- Stands behind a battery well in a drone. It stops the packs from sliding aft and holds up the rear end of the well's floor.
- Datum: z = 0 on the deck, y = 0 at the face toward the packs, x = 0 on the centre line.
- Deck: 4 thick, with a slot of 20.3 × 4.3 centred at y 5. The post is glued into it.
- Well floor: underside at z 37, notched 25 wide round the post; two 2.9 mm tapping screws come down at x ±20, y 5. Up to 80 N down.
- A foam pad, 20 wide, is stuck to the post from z 63 to 133. Two packs of 2.6 kg, one on the other, lean on it with 51 N when the aircraft is held nose-up; their common centre of mass is at z 113.
- A bare copper bar, the minus pole of the 43 V supply, ends 1 mm ahead of y = 0, near z 10.
- The sill above is at z 137.
- One per aircraft, 100 a year.

A post this close to a bare battery pole has to insulate. It also needs a tab, two screw ears and a tall stop in one piece. Sintered PA12 does all of that without a tool.

The foot is a 20 × 4 mm tab in the deck's slot. Above it a solid 24 × 10 mm block rises to z 37. Two ears, 12 mm deep, reach out to the screws under the floor, with 2.4 mm pilot holes 11 mm deep.

Above the floor only the stop is needed, so the section becomes a T: a 24 × 3 mm face for the pad, and a 5 mm rib behind it that makes it 10 mm deep. The packs' 51 N acts 76 mm above the floor's underside: 3,900 N·mm / 114 mm³ = 34 MPa, against about 45 MPa for the nylon. The top ends 2 mm under the sill.

CAD program (FreeCAD, mm):

```python
"""Trim post, in the aircraft's coordinates: the brief's datum lies at x = 0, y = 746, z = 146."""

import FreeCAD as App
import Part
from FreeCAD import Vector

LEFT = 1
RIGHT = -1
HATCH_Z = 292
PLY = 4
THICK_PLY = 6
FLOOR_Z = 144
TAB = 20
FLOOR_TOP, FLOOR_UNDER = FLOOR_Z + PLY / 2, FLOOR_Z - PLY / 2
GASKET_GAP = 2.7
SILL_TOP = HATCH_Z - GASKET_GAP
PACK = (72, 200, 82)
PACK_ROOM = 3
TRIM_Y = 643
TRIM_Z = 183
TRIM_BACK = TRIM_Y + PACK[1] / 2 + PACK_ROOM
TRIM_POST, TRIM_SCREW_X = (24, 10), 20
TRAY_TOP = SILL_TOP - THICK_PLY
PILOT_HOLE = {2.2: 1.8, 2.9: 2.4}
TRIM_SCREWS = [(side * TRIM_SCREW_X, TRIM_BACK + TRIM_POST[1] / 2) for side in (LEFT, RIGHT)]

width, depth = TRIM_POST
middle = TRIM_BACK + depth / 2

tab = Part.makeBox(TAB, PLY, PLY, Vector(-TAB / 2, middle - PLY / 2, FLOOR_UNDER))
block = Part.makeBox(width, depth, TRIM_Z - FLOOR_TOP, Vector(-width / 2, TRIM_BACK, FLOOR_TOP))

upper = TRAY_TOP - 2 - TRIM_Z
flange = Part.makeBox(width, 3, upper, Vector(-width / 2, TRIM_BACK, TRIM_Z))
web = Part.makeBox(5, depth, upper, Vector(-5 / 2, TRIM_BACK, TRIM_Z))

r = (depth - 2) / 2
x = TRIM_SCREW_X
p1 = Vector(-x, middle - r, TRIM_Z)
p2 = Vector(x, middle - r, TRIM_Z)
p3 = Vector(x, middle + r, TRIM_Z)
p4 = Vector(-x, middle + r, TRIM_Z)
slot = Part.Wire([
    Part.LineSegment(p1, p2).toShape(),
    Part.Arc(p2, Vector(x + r, middle, TRIM_Z), p3).toShape(),
    Part.LineSegment(p3, p4).toShape(),
    Part.Arc(p4, Vector(-x - r, middle, TRIM_Z), p1).toShape(),
])
ears = Part.Face(slot).extrude(Vector(0, 0, -12))

post = block.multiFuse([tab, flange, web, ears]).removeSplitter()
for x, y in TRIM_SCREWS:
    post = post.cut(Part.makeCylinder(PILOT_HOLE[2.9] / 2, 11, Vector(x, y, TRIM_Z - 11)))

result = post
Part.show(result)
```
